A 26 kg battery stands on the deck of a driverless truck. Two of these clamps tie its top to an upright plate beside it, and a third, screwed to the deck, blocks its foot from sliding out. One shape should do both.

- Top: the battery has M8 threads in its flat top, 35.5 mm from the plate's face. The plate has M8 threads 28 mm above that top.
- Foot: an M8 thread in the deck, 35.5 mm from the battery's side.
- Battery and welded frame may each be 1 mm or so out of place, and the clamp must still sit tight.
- Screws have washers of 16 mm outside diameter.
- Allow for 1 g in an emergency stop, taken by one clamp.
- 900 a year; indoors, bare hands near it during battery changes.

Both jobs need two flat faces at right angles, so the clamp is an angle bracket, laser-cut and folded from 4 mm S235 and zinc plated. One leg is 40 mm high and the other 48 mm long; both are 30 mm wide, which holds the 16 mm washers. Square, sharp corners at the legs' ends could cut a bare hand, so the four corners have a 5 mm radius in the blank, and all edges are deburred before plating.

The holes for the M8 screws are slots 11 mm wide and 13 mm long, each along its leg. With battery and frame each 1 mm out in opposite ways, 2 mm is needed, and round 11 mm holes would give only 1.5 mm, 0.5 mm short. The slots give 2.5 mm along each leg, and sideways the two at the top add up to 3 mm. The clamp is pushed hard against the battery before it is tightened, and the washers bear on both long sides of the slots.

The foot position is the hard case, because the battery leans on the upright leg alone. At 1 g it pushes with 26 × 9.81 = 255 N. If all of that acts at the leg's top edge, the stress at the bend is 255 × 40/(30 × 4²/6) = 128 MPa. The same moment reaches the screw's slot in the other leg, where only 30 − 11 = 19 mm of width is left. There the stress is 255 × 40/(19 × 4²/6) = 201 MPa, still below the 235 MPa yield of S235, but only by a seventh.

The model, in OpenSCAD:

```openscad
// Battery clamp. Its slots let it be set against the battery.

$fn = 96;

PLATE_T = 10;
FORK_Y = 192.5;
LINK_T = 20;
LINK_GAP = 1;
LUG_Y = (LINK_T + PLATE_T) / 2 + LINK_GAP;
BULKHEAD_OUT = FORK_Y + LUG_Y + PLATE_T / 2;
CLAMP_T = 4;
CLAMP_Y = 249;
CLAMP_RISE = 28;
CLAMP_SLOT = 13;
CLAMP_CORNER = 5;
CLAMP_WIDTH = 30;
CLAMP_HEIGHT = 40;
CLAMP_LENGTH = 48;
CLEAR = 11;  // M10
eps = 0.01;

// A rectangle from the origin, rounded only at the origin's corner
module bend(size, radius) {
    hull() {
        translate([radius, radius]) circle(radius);
        translate([size.x - 1, 0]) square([1, size.y]);
        translate([0, size.y - 1]) square([size.x, 1]);
    }
}

// The section of the bent strip; radius is the inner one
module folded(size, thickness, radius) {
    difference() {
        bend(size, radius + thickness);
        translate([thickness, thickness]) bend(size, radius);
    }
}

// A leg seen square on, with its slot and its rounded end
module leg(length, slot_at) {
    difference() {
        hull() {
            translate([-CLAMP_WIDTH / 2, -eps]) square([CLAMP_WIDTH, 1]);
            for (side = [-1, 1])
                translate([side * (CLAMP_WIDTH / 2 - CLAMP_CORNER), length - CLAMP_CORNER])
                    circle(CLAMP_CORNER);
        }
        hull()
            for (end = [-1, 1])
                translate([0, slot_at + end * (CLAMP_SLOT - CLEAR) / 2])
                    circle(d = CLEAR);
    }
}

intersection() {
    rotate([90, 0, 90])
        linear_extrude(CLAMP_WIDTH + 2 * eps, center = true)
            folded([CLAMP_LENGTH + eps, CLAMP_HEIGHT + eps], CLAMP_T, CLAMP_T);

    // Bare hands come near the legs' ends; all edges are deburred too
    translate([0, CLAMP_LENGTH + 2 * eps, 0])
        rotate([90, 0, 0])
            linear_extrude(CLAMP_LENGTH + 4 * eps)
                leg(CLAMP_HEIGHT, CLAMP_RISE);
    translate([0, 0, -2 * eps])
        linear_extrude(CLAMP_HEIGHT + 4 * eps)
            leg(CLAMP_LENGTH, CLAMP_Y - BULKHEAD_OUT);
}
```
